A snake robot's links are joined by a bracket that follows the folding axle of one link and offers a steering pivot to the next. With the datum at the axle's middle, x across, y rearward and z up, it is screwed to cylindrical skirts of 16.5 mm radius that have M2.5 threads at x = ±15, 28° above and below the rearward direction; it holds a 4.5 mm pivot pin at (0, 25) through a lug whose bush is 6.84 mm long, and a 3.5 mm pin at (−9.5, 23) through the 6.9 mm thick head of a push rod, which must not turn and pushes with up to 170 N. It also passes 2.1 N m of folding torque from the skirt at x = −15 to the pivot, carries a 5 × 2 mm magnet facing rearward at x = 12, and leaves room for a 4 mm cable over its middle; the pipe is wet, and 50 are made a year.

The rod and the pivot ask for two stiff ears with a close gap, on a body that fits a cylinder. It is milled from 7075-T6, 37 mm wide, then tumbled and anodised.

The front is hollowed to 16.5 mm radius, so the skirts carry its thrust over an area. A round seat can't keep the bracket from turning about the axle, though: the folding torque, 127 N at that radius, is held by friction under the two screws of one skirt. At a friction of 0.15 each must clamp with 127 / (2 × 0.15) = 420 N; tightened to 0.35 N m, it gives about 700 N. The four screws' heads sit on facets square to each screw.

The ears are 3 mm thick and 7 mm apart. That leaves the rod's head 0.1 mm of play and keeps the rod from turning. Round the drive pin each ear has 0.75 mm of metal: 85 N over 2 × 0.75 × 3 mm² is 19 MPa. The folding torque acts as a couple on ears 10 mm apart, 210 N each, or 28 MPa beside the pivot hole.

A notch in the middle lets the cable dip and leaves 2 mm of back wall where the ears stand. The magnet sits in a 1.5 mm deep pocket.

CAD program (build123d, mm):

```python
"""Swing bracket."""

from collections import namedtuple
from math import cos, radians, sin, sqrt, tan
from build123d import *

YAW_AT = 25                      # axle to the next link's pivot
SKIRT_R = 16.5
PIVOT_D = 4.5
PIN_D = 3.5
PIN_X, PIN_AHEAD = -9.5, 2
SWING_HALF, SWING_TOP, LIP_Y, BACK_Y = 18.5, 12, 12.5, 19
EAR_GAP, EAR_TOP, EAR_ROOT, PIVOT_EAR_R, PIN_EAR_R = 3.5, 6.5, (-14.5, 17.5), 3.5, 2.5
SENSOR_X = 12
MAGNET = (5, 2)
MAGNET_DEPTH = 1.5
NOTCH_Y, NOTCH_NARROW, NOTCH_WIDE, NOTCH_R = 17, 4.5, 11, 3
SKIRT_SCREW_X, SKIRT_SCREW_ANGLE, SKIRT_SCREW_SEAT = 15, 28, 19
PITCH = {1.6: 0.35, 2: 0.4, 2.5: 0.45, 3: 0.5, 4: 0.7}
X, Y, Z = Vector(1, 0, 0), Vector(0, 1, 0), Vector(0, 0, 1)
FROM_FLOOR = (Align.CENTER, Align.CENTER, Align.MIN)
Bore = namedtuple("Bore", "kind at along d depth lead pitch", defaults=(0, None))     # kind: drill, flat, ream or tap


def facing(at, direction):
    return Location(Plane(origin=Vector(at), z_dir=Vector(direction)))


def radial(angle):
    """A direction square to an axle, turned from +y toward +z."""
    return Vector(0, cos(radians(angle)), sin(radians(angle)))


def drilled(bore):
    """Diameter and full depth of a hole's drill."""
    if bore.kind != "tap":
        return bore.d, bore.depth
    pitch = bore.pitch or PITCH[bore.d]
    return round(bore.d - pitch - 0.001, 1) if bore.d > 3 else bore.d - pitch, bore.depth + 2 * pitch


def cut_holes(*groups):
    for bore in (b for group in groups for b in group):
        d, depth = drilled(bore)
        with Locations(facing(bore.at, bore.along)):
            Cylinder(bore.d / 2, bore.depth, align=FROM_FLOOR, mode=Mode.SUBTRACT)
            if bore.kind == "tap":
                Cylinder(d / 2, depth, align=FROM_FLOOR, mode=Mode.SUBTRACT)
            if bore.kind in ("drill", "tap"):
                with Locations((0, 0, depth)):
                    Cone(d / 2, 0, d / 2 * tan(radians(31)), align=FROM_FLOOR, mode=Mode.SUBTRACT)
            if bore.lead:
                Cone(bore.d / 2 + bore.lead, bore.d / 2, bore.lead, align=FROM_FLOOR, mode=Mode.SUBTRACT)


def outline(points, plane=Plane.XZ):
    """A closed sketch through points; a third number bends the edge to that point into an arc of that radius."""
    with BuildSketch(plane) as sketch:
        with BuildLine():
            for a, b in zip(points, points[1:] + points[:1]):
                RadiusArc(a[:2], b[:2], b[2]) if len(b) > 2 else Line(a[:2], b[:2])
        make_face()
    return sketch.sketch


def facet_y(z):
    """Where the seat of the skirt screws lies at height z."""
    return (SKIRT_SCREW_SEAT - z * sin(radians(SKIRT_SCREW_ANGLE))) / cos(radians(SKIRT_SCREW_ANGLE))


PIN_Y = YAW_AT - PIN_AHEAD
SKIRT_WAYS = [radial(side * SKIRT_SCREW_ANGLE) for side in (1, -1)]
SWING_SEAT_HOLES = [[Bore("drill", X * s * SKIRT_SCREW_X + out * SKIRT_SCREW_SEAT, -out, 2.7, 3.5) for s in (-1, 1)] for out in SKIRT_WAYS]
EAR_HOLES = [Bore("ream", Vector(*at, EAR_TOP), -Z, d, 2 * EAR_TOP + 1) for at, d in (((0, YAW_AT), PIVOT_D), ((PIN_X, PIN_Y), PIN_D))]
MAGNET_HOLE = [Bore("flat", Vector(SENSOR_X, BACK_Y, 0), -Y, MAGNET[0] + 0.1, MAGNET_DEPTH)]

lip_z = sqrt(SKIRT_R ** 2 - LIP_Y ** 2)
upper = [(LIP_Y, lip_z), (LIP_Y, SWING_TOP), (facet_y(SWING_TOP), SWING_TOP), (facet_y(EAR_TOP), EAR_TOP), (BACK_Y, EAR_TOP)]
with BuildPart() as bracket:
    profile = [(*upper[0], -SKIRT_R), *upper[1:], *[(y, -z) for y, z in reversed(upper)]]
    extrude(outline(profile, Plane.YZ), SWING_HALF, both=True)
    with BuildSketch(Plane.XY.offset(EAR_GAP), Plane.XY.offset(-EAR_TOP)):
        with BuildLine():
            root = Line(*[(x, BACK_Y) for x in EAR_ROOT])
            pivot = CenterArc((0, YAW_AT), PIVOT_EAR_R, 64, 46)
            pin = CenterArc((PIN_X, PIN_Y), PIN_EAR_R, 110, 40)
            Line(root @ 1, pivot @ 0), Line(pivot @ 1, pin @ 0), Line(pin @ 1, root @ 0)
        make_face()
    extrude(amount=EAR_TOP - EAR_GAP)
    with BuildSketch() as notch:                                            # the harness dips in here
        Polygon((-NOTCH_WIDE, LIP_Y - 1), (NOTCH_WIDE, LIP_Y - 1), (NOTCH_WIDE, LIP_Y), (NOTCH_NARROW, NOTCH_Y), (-NOTCH_NARROW, NOTCH_Y), (-NOTCH_WIDE, LIP_Y), align=None)
        fillet(notch.vertices().group_by(Axis.Y)[-1], NOTCH_R)
    extrude(amount=SWING_TOP, both=True, mode=Mode.SUBTRACT)
    cut_holes(EAR_HOLES, MAGNET_HOLE, *SWING_SEAT_HOLES)

result = bracket.part
```
